A rail car takes its power from overhead, and this upright at its front end holds one end of the beam that carries the collector. Heights are above its foot plate. The beam is 80 mm square, with its top at 2,138 mm, and runs back over the deck. A 12 mm feed cable and three 5 mm signal cables come down from it, protected, and leave into a cabinet of about 30 kg that hangs on the mast's outward side. The exits are on that side's middle line at 620 and 585 mm, each with a grommet for a 25 mm hole. An emergency rope crosses at 652 mm, 25 mm from the mast's axis toward the deck, in a 14 mm sleeve. If the car hits its buffers, everything slows at 11 m/s²; beam and fittings weigh about 11 kg. One per car, 25 a year.

Cables inside the mast need no clips or cover, so it is a tube, and matching the beam's 80 mm square lets both meet in a plain 45° mitre with an open way round the corner. I use 80 x 80 x 3 in S235. In a buffer stop, half the beam's weight, the mast's own 15 kg and the cabinet give about 420 N m at the foot. On 22,000 mm³ that is 19 MPa.

It is sawn to 2,138 mm on the outward side and 2,058 on the deck side. The two 25 mm cable holes go through the outward wall only. The rope's 14 mm holes go through both side walls, off centre, so the sleeve passes beside the cables. Above the cable holes the outward wall stays whole: nothing is screwed to it or passes through it there, and a hole would let dust and water in on the cables. Everything is drilled in a jig before welding and painting.

CAD program (FreeCAD, mm):

```python
"""Front mast. z = 0 is the top of its foot plate, and +x points outward, away from the deck.

TOP, MAST_TOP and the names with _Z are heights above the floor, which lies 462 mm below the foot plate's top.
"""

import FreeCAD as App
import Part
from FreeCAD import Vector

GROMMET_HOLE = 25
LENGTH = 1200
TOP = 450
WEB_Y = 460  # from the car's middle; the rope's place is reckoned from it
POST = 60
POST_Y = WEB_Y + POST / 2
FOOT_T = 12
FOOT_Z = TOP + FOOT_T
SLEEVE_D = 14  # round the rope through the mast
ROPE_Z, ROPE_OUT = 1114, 15
ROPE_Y = POST_Y + POST / 2 + ROPE_OUT
MAST = 80
MAST_WALL = 3
MAST_TOP = 2600
MAST_Y = (LENGTH - MAST) / 2
MAST_L = MAST_TOP - MAST / 2 - FOOT_Z
FEED_Z, SIGNAL_Z = 1082, 1047  # entries from the mast


def rounded_rectangle(w, h, r):
    """A face in XY, centred on the origin."""
    x, y = w / 2 - r, h / 2 - r
    edges = []
    for i, (cx, cy) in enumerate([(x, y), (-x, y), (-x, -y), (x, -y)]):
        edges.append(Part.makeCircle(r, Vector(cx, cy, 0), Vector(0, 0, 1), 90 * i, 90 * i + 90))
        if i == 0:
            edges.append(Part.makeLine(Vector(x, h / 2, 0), Vector(-x, h / 2, 0)))
        elif i == 1:
            edges.append(Part.makeLine(Vector(-w / 2, y, 0), Vector(-w / 2, -y, 0)))
        elif i == 2:
            edges.append(Part.makeLine(Vector(-x, -h / 2, 0), Vector(x, -h / 2, 0)))
        else:
            edges.append(Part.makeLine(Vector(w / 2, -y, 0), Vector(w / 2, y, 0)))
    return Part.Face(Part.Wire(edges))


def hollow_section(w, h, wall):
    """Cold-formed hollow section, EN 10219."""
    outer = rounded_rectangle(w, h, 2 * wall)
    inner = rounded_rectangle(w - 2 * wall, h - 2 * wall, wall)
    return outer.cut(inner).Faces[0]


def mitred(section, length, start, end):
    """A tube along z. Each end is cut so that it rises by that many degrees toward +x."""
    tube = section.translated(Vector(0, 0, -100)).extrude(Vector(0, 0, length + 200))
    below = Part.makeBox(400, 400, 300, Vector(-200, -200, -300))
    below.Placement = App.Placement(Vector(0, 0, 0), App.Rotation(Vector(0, 1, 0), -start))
    above = Part.makeBox(400, 400, 300, Vector(-200, -200, 0))
    above.Placement = App.Placement(Vector(0, 0, length), App.Rotation(Vector(0, 1, 0), -end))
    return tube.cut(below).cut(above)


FRONT_MAST_HOLES = [(FEED_Z, GROMMET_HOLE), (SIGNAL_Z, GROMMET_HOLE)]
holes = FRONT_MAST_HOLES

tube = mitred(hollow_section(MAST, MAST, MAST_WALL), MAST_L, 0, 45)
# for the pull rope's sleeve
tube = tube.cut(
    Part.makeCylinder(SLEEVE_D / 2, MAST, Vector(ROPE_Y - MAST_Y, -MAST / 2, ROPE_Z - FOOT_Z), Vector(0, 1, 0))
)
for z, d in holes:
    tube = tube.cut(
        Part.makeCylinder(d / 2, MAST_WALL, Vector(MAST / 2 - MAST_WALL, 0, z - FOOT_Z), Vector(1, 0, 0))
    )

result = tube
Part.show(result)
```
